Anyone working on this battery-powered motor should see its safety warnings from above.

- The surface is the top of a painted steel cylinder, 140 mm in diameter.
- Room along the cylinder: 48 mm, from its front end to the edge of the rating label.
- The text must be readable without turning the motor or walking round it.
- The motor cools through this surface, which can reach about 100 °C in 40 °C air.
- Splashing water, dust and wiping, for the life of the motor.
- 12,000 a year.

Polyester film stands the 100 °C skin and splashing water, where paper would soak and peel. It is die cut with adhesive on its back and bends round the cylinder by hand.

The label is 36 mm long, which leaves 12 mm of the free length for placing it by eye. Round the cylinder it covers 55°, or 67 mm of arc. Its ends then tilt only 27.5° from level, so all the text can be read from above. A label right round the upper half would hide its last lines at the sides.

The corners are rounded to 2 mm, because a sharp corner is the first place to lift when the surface is wiped. The film is 0.3 mm thick.

CAD program (build123d, mm):

```python
"""Warning label."""

from build123d import *

BODY_D = 140
BODY_R = BODY_D / 2
LABEL_T = 0.3
WARNING_LABEL = (36, 55)


def sleeve(radius, thickness, length, angle=360):
    """A piece of a cylinder's wall, centred on the x axis."""
    with BuildPart() as wall:
        with BuildSketch(Plane.XZ.rotated((0, 0, -angle / 2 if angle < 360 else 90))):
            with Locations((radius + thickness / 2, 0)):
                Rectangle(thickness, length)
        revolve(axis=Axis.Z, revolution_arc=angle)
    return wall.part


size = WARNING_LABEL

with BuildPart() as film:
    add(sleeve(BODY_R, LABEL_T, *size))
    fillet(film.edges().sort_by(SortBy.LENGTH)[:4], 2)

result = film.part
```
